- Job: close either side of a robot's forearm, over the wrist's belt drive or over cables, against mist and dust.
- Datum: wrist axis on the casting's rim; x toward the elbow.
- Rim: radius 44 about the axis, then arcs of radius 2,100 up to ±47.5 at x 125, level to a square end at x 247.
- M3 threads: (-40.2, 0), (133, ±43.3), (238, ±43.3).
- Beneath, on the belt side: a round drive flange 70 across, up to height 7; pulleys 31 across at x 0 and x 120, up to 16.5. On the other side: cables, up to about 13.
- Gasket: foam, 1 thick, working at 0.7.
- Room: the forearm rolls in a 200 mm hatch about an axis 54 below the rim.
- Quantity: 800 a year.

The pulleys set the least depth and the hatch the greatest. A tray 20 deep with a 2.5 wall has its inside 18.2 above the rim, 1.7 over the pulleys. Its outside ends 74.7 from the roll axis, so the corners stay within a radius of 89 of the 100 allowed.

The rim is the same above and below the axis, so one mould serves both sides. I mould the cover in white ABS, with draft on the sides and a 5 mm radius round the outer edge.

The five M3 screws sit in notches outside the gasket, on seats 12 high, each with a foot of 0.7 that sets the foam's squeeze. At the nose, the wall round the screw's notch would all but touch the 70 mm drive flange. I cut it back inside to a radius of about 36, up to 7.5 above the cover's edge, which leaves 0.8 beside the flange.

The model, in FreeCAD:

```python
"""Forearm cover. The wrist axis is at x = -425, y = 0; z = 0 is the cover's edge, 0.7 above the casting's rim."""

import math
import FreeCAD as App
import Part
from FreeCAD import Vector

FORE_LENGTH = 425
DRAFT = 0.02  # a little over one degree
CLEAR = {3: 3.4, 4: 4.5, 5: 5.5, 6: 6.6, 8: 9, 10: 11}
COVER_WALL = 2.5
GASKET_GAP = 0.7
FOOT_D = {3: 5.4, 4: 6.5}
G20_FLANGE_D, G20_FLANGE_T = 70, 17
FORE_REAR = -178
FORE_HALF_H, FORE_NOSE_R, FORE_TAPER = 47.5, 44, -300
FORE_OUT = 54
FORE_COVER_H = 20
FORE_BELT_FLOOR = 41  # from the roll axis to the floor under the belt drive
WRIST_INPUT_CAP_T = 3


def outline(circles, inset=0.0, z=0.0):
    """A wire of arcs on circles (x, y, r), taken counter-clockwise, and the tangents between them."""
    normals = []
    for (x0, y0, r0), (x1, y1, r1) in zip(circles, circles[1:] + circles[:1]):
        turn = math.atan2(y1 - y0, x1 - x0) - math.acos((r0 - r1) / math.hypot(x1 - x0, y1 - y0))
        normals.append(Vector(math.cos(turn), math.sin(turn), 0))
    arcs = []
    for (x, y, r), before, after in zip(circles, normals[-1:] + normals, normals):
        centre, radius = Vector(x, y, z), r - inset
        start, end = math.atan2(before.y, before.x), math.atan2(after.y, after.x)
        middle = start + ((end - start) % math.tau) / 2
        arcs.append([centre + way * radius for way in (before, Vector(math.cos(middle), math.sin(middle), 0), after)])
    edges = []
    for arc, following in zip(arcs, arcs[1:] + arcs[:1]):
        edges += [Part.Arc(*arc).toShape(), Part.LineSegment(arc[2], following[0]).toShape()]
    return Part.Wire(edges)


def lofted(*levels):
    """A ruled solid through (height, circles, inset) levels."""
    return Part.makeLoft([outline(circles, inset, h) for h, circles, inset in levels], True, True)


def polar(r, angle, x=0, y=0):
    return x + r * math.cos(math.radians(angle)), y + r * math.sin(math.radians(angle))


def fore_outline(rear=FORE_REAR, corner=7):
    """Side outline of the forearm: level at the rear, then a long arc down to the round nose."""
    long_r = 2100
    return [(-FORE_LENGTH, 0, FORE_NOSE_R), (FORE_TAPER, long_r - FORE_HALF_H, long_r), (rear - corner, corner - FORE_HALF_H, corner),
            (rear - corner, FORE_HALF_H - corner, corner), (FORE_TAPER, FORE_HALF_H - long_r, long_r)]


FORE_SCREWS = [(-FORE_LENGTH - FORE_NOSE_R + 3.8, 0, 180), *[(x, s * (FORE_HALF_H - 4.2), s * 90) for x in (-292, -187) for s in (-1, 1)]]


def notch(x, y, angle, r):
    return [(x, y, r), (*polar(14, angle, x, y), r)]


def screwed_cover(body, screws):
    """Skin and room of a cover. body(inset) gives its outer shape less a wall; screws: x, y, way out, size, height of the seat."""
    recesses, feet, bosses = [], [], []
    for x, y, angle, size, seat in screws:
        r = size + 0.4
        recesses.append(lofted((seat, notch(x, y, angle, r), 0), (seat + 30, notch(x, y, angle, r), -0.6)))
        feet.append(Part.makeCone(FOOT_D[size] / 2 - 0.02, FOOT_D[size] / 2, GASKET_GAP, Vector(x, y, -GASKET_GAP)))
        r = size + 2.2
        bosses.append(lofted((-2, notch(x, y, angle, r), 0.2), (38, notch(x, y, angle, r), -0.6)))
    skin = body(0).cut(recesses).fuse(feet).removeSplitter()
    room = body(COVER_WALL).cut(bosses)
    return skin, room


def cover_holes(screws):
    return [Part.makeCone(CLEAR[size] / 2 + 0.6 * DRAFT * seat, CLEAR[size] / 2, seat + GASKET_GAP, Vector(x, y, -GASKET_GAP))
            for x, y, _, size, seat in screws]


def tray_body(circles, height, edge):
    def body(wall):
        low, top = -1 if wall else 0, height - wall
        shape = lofted((low, circles, wall + low * DRAFT), (top, circles, wall + top * DRAFT))
        return shape.makeFillet(edge - wall, [e for e in shape.Edges if e.BoundBox.ZMin > top - 0.1])
    return body


FORE_COVER_SCREWS = [(*s, 3, 12) for s in FORE_SCREWS]


def fore_cover_form():
    """The boss of the nose's screw is cut back inside, round the drive flange."""
    skin, room = screwed_cover(tray_body(fore_outline(), FORE_COVER_H, 5), FORE_COVER_SCREWS)
    r, top = G20_FLANGE_D / 2 + 0.8, FORE_BELT_FLOOR + G20_FLANGE_T + WRIST_INPUT_CAP_T - FORE_OUT + 0.5
    return skin, room.fuse(Part.makeCone(r + 0.2, r, top + 1, Vector(-FORE_LENGTH, 0, -1))).removeSplitter()


skin, room = fore_cover_form()
result = skin.cut(room).cut(cover_holes(FORE_COVER_SCREWS)).removeSplitter()
Part.show(result)
```
